A robot arm's hollow hub has a 184 mm opening, ringed by a machined face 216 mm across with four M5 threads on a 200 mm circle. It has to be closed against spatter and dust after a cable harness has been laid through it with all its plugs on, so nothing can be threaded over the cable. The harness leaves in the middle through a split M32 gland with 11 mm of thread, of which its nut needs 5 mm and a plastic cable guard 3 mm. Loads are only the cable's tug and twist. Each arm has one such opening, and 1,000 arms are built a year.

Since the harness is already in place, the cover is split across its middle. Each part is half of a flat ring, and two identical halves meet with a 0.3 mm gap. Each is held by two M5 screws, and the gland clamps both together at the centre.

The gland sets the thickness: 11 − 5 − 3 leaves 3 mm, and I use 2.5 mm sheet so that the nut is fully engaged. The centre hole is 32.4 mm for the M32 thread. Outside, the ring is 214 mm across, just inside the machined face.

Mild steel stands up to spatter that would melt into plastic. The halves are laser cut, so one program serves both and no tool is needed. They are tumbled to take off the burr beside the cable, then powder coated.

The model, in build123d:

```python
"""Shoulder hub cover. One of two halves, which close round the laid harness."""

import math
from collections import namedtuple
from build123d import *

PITCH = {3: 0.5, 4: 0.7, 5: 0.8, 6: 1, 8: 1.25, 10: 1.5, 12: 1.75, 16: 2}  # ISO 261
CLEARANCE = {3: 3.4, 4: 4.5, 5: 5.5, 6: 6.6, 8: 9, 10: 11, 12: 13.5}  # ISO 273 medium
STOCK = 3  # left on a casting where it is machined
LARGEST_POINTED = 25
LEAD_IN = 0.6
DRILL_POINT = 140
Bolts = namedtuple("Bolts", "plane points size length grip")
Holes = namedtuple("Holes", "plane points d depth tap through ream", defaults=(False, True, False))
Seat = namedtuple("Seat", "plane d height cored mouth", defaults=(STOCK, 0, 0))
BackFace = namedtuple("BackFace", "plane d cored height", defaults=(STOCK,))
Pad = namedtuple("Pad", "plane length width height radius", defaults=(STOCK, 0))
Slot = namedtuple("Slot", "plane length width depth")


def across(y, x=0, z=0, way=1):
    """A plane square to y, looking left or right."""
    return Plane((x, y, z), x_dir=(1, 0, 0), z_dir=(0, way, 0))


def moved(plane, x=0, y=0, z=0, turn=0):
    return Plane(plane.location * Pos(x, y, z) * Rot(0, 0, turn))


def polar(r, angle):
    return r * math.cos(math.radians(angle)), r * math.sin(math.radians(angle))


def circle_of(d, count, first=0):
    return [polar(d / 2, first + 360 * k / count) for k in range(count)]


def outline(points):
    """A polygon; a third number rounds that corner."""
    with BuildSketch() as sketch:
        Polygon(*[p[:2] for p in points], align=None)
        for x, y, radius in (p for p in points if len(p) == 3):
            fillet(sketch.vertices().sort_by_distance((x, y, 0))[0], radius)
    return sketch.sketch


def oblong(x0, x1, y0, y1, radius=0):
    return outline([(x, y, radius) if radius else (x, y) for x, y in ((x0, y0), (x1, y0), (x1, y1), (x0, y1))])


def circles(d, points=((0, 0),)):
    with BuildSketch() as sketch:
        with Locations(*points):
            Circle(d / 2)
    return sketch.sketch


def slot(length, width):
    with BuildSketch() as sketch:
        SlotOverall(length, width)
    return sketch.sketch


CUT, KEEP = Mode.SUBTRACT, Mode.INTERSECT


def slab(sketch, z0, z1, plane=Plane.XY, mode=Mode.ADD, edge=0):
    """Extrudes a sketch between two heights over a plane; edge rounds both rims."""
    with BuildPart() as piece:
        extrude(plane.offset(z0) * sketch, amount=z1 - z0, dir=plane.z_dir)
        if edge:
            rims = piece.edges().group_by(Axis(plane.origin, plane.z_dir))
            fillet(rims[0] + rims[-1], edge)
    add(piece.part, mode=mode)


def disc(d, z0, z1, plane=Plane.XY, mode=Mode.ADD, at=((0, 0),)):
    slab(circles(d, at), z0, z1, plane, mode)


def turned(profile, plane=Plane.XY, mode=Mode.ADD, at=((0, 0),)):
    """Revolves a profile of (diameter, height) points about a plane's normal."""
    with BuildPart() as piece:
        revolve(Plane.XZ * outline([(d / 2, *rest) for d, *rest in profile]), axis=Axis.Z)
    add([plane.location * Pos(x, y) * piece.part for x, y in at], mode=mode)


def ring(outer, inner, z0, z1, edge=0):
    """The profile of a ring, with chamfers outside if edge is given."""
    rim = [(outer - 2 * edge, z0), (outer, z0 + edge), (outer, z1 - edge), (outer - 2 * edge, z1)] if edge else [(outer, z0), (outer, z1)]
    return [(inner, z0), *rim, (inner, z1)]


def clear(bolts, depth=None):
    return Holes(bolts.plane, bolts.points, CLEARANCE[bolts.size], depth or bolts.grip)


def drill_depth(holes):
    return holes.depth + 2 * PITCH[holes.d] if holes.tap else holes.depth


def machine(*cuts):
    """Cuts seats, facings, slots and holes."""
    for cut in cuts:
        if isinstance(cut, Pad):
            slab(oblong(-cut.length / 2, cut.length / 2, -cut.width / 2, cut.width / 2, cut.radius), 0, cut.height, cut.plane, CUT)
        elif isinstance(cut, Seat) and cut.mouth:
            turned([(0, 0), (cut.d, 0), (cut.d, cut.mouth - LEAD_IN), (cut.d + 2 * LEAD_IN, cut.mouth), (0, cut.mouth)], cut.plane, CUT)
        elif isinstance(cut, Seat):
            disc(cut.d, 0, cut.height, cut.plane, CUT)
        elif isinstance(cut, Slot):
            slab(slot(cut.length, cut.width), -cut.depth, 0, cut.plane, CUT)
            extrude(cut.plane * slot(cut.length + 2 * LEAD_IN, cut.width + 2 * LEAD_IN), amount=-LEAD_IN, taper=45, mode=CUT)
        elif isinstance(cut, BackFace):
            disc(cut.d, -cut.height, 0, cut.plane, CUT)
        elif cut.through or cut.d > LARGEST_POINTED:
            disc(cut.d, -cut.depth, 0, cut.plane, CUT, cut.points)
        else:
            core, deep = cut.d - PITCH[cut.d] if cut.tap else cut.d, drill_depth(cut)
            thread = [(cut.d, -cut.depth), (core, -cut.depth)] if cut.tap else []
            turned([(0, 0), (cut.d, 0), *thread, (core, -deep), (0, -deep - core / 2 / math.tan(math.radians(DRILL_POINT / 2)))], cut.plane, CUT, cut.points)


Cyclo = namedtuple("Cyclo", "flange bolt_circle screw body carrier length cheek bearing bore pin_circle pins pin_d throw window module sun planet out_circle out_screw seat")
TURN_CYCLO = Cyclo(flange=254, bolt_circle=236, screw=10, body=216, carrier=180, length=72, cheek=28, bearing=(13, 16), bore=66, pin_circle=190, pins=52, pin_d=6,
                   throw=1.2, window=36, module=1.5, sun=48, planet=33, out_circle=150, out_screw=12, seat=52)
SHOULDER_CYCLO = TURN_CYCLO._replace(flange=250, bolt_circle=232, body=212, bearing=(11, 16), bore=32, pins=40, pin_d=8, throw=1.5, window=38, module=1.75, sun=17, planet=43)
GLAND_THREAD = 32
SHOULDER_FACE_Y = -160
SHOULDER_OUTPUT = moved(across(SHOULDER_FACE_Y), turn=-90)
Hub = namedtuple("Hub", "output cyclo d mouth depth")  # mouth: the opening under the cover; depth: from the carrier to the cover
SHOULDER_HUB = Hub(SHOULDER_OUTPUT, SHOULDER_CYCLO, 280, 184, 76)
HUB_COVER = 2.5


def cover_bolts(hub):
    return Bolts(Plane.XY.offset(HUB_COVER), circle_of(hub.mouth + 16, 4, 45), 5, 12, HUB_COVER)


hub = SHOULDER_HUB

with BuildPart() as half:
    turned(ring(hub.mouth + 30, GLAND_THREAD + 0.4, 0, HUB_COVER))
    slab(oblong(0.15, hub.d, -hub.d, hub.d), 0, HUB_COVER, mode=KEEP)
    machine(clear(cover_bolts(hub)))

result = half.part
```
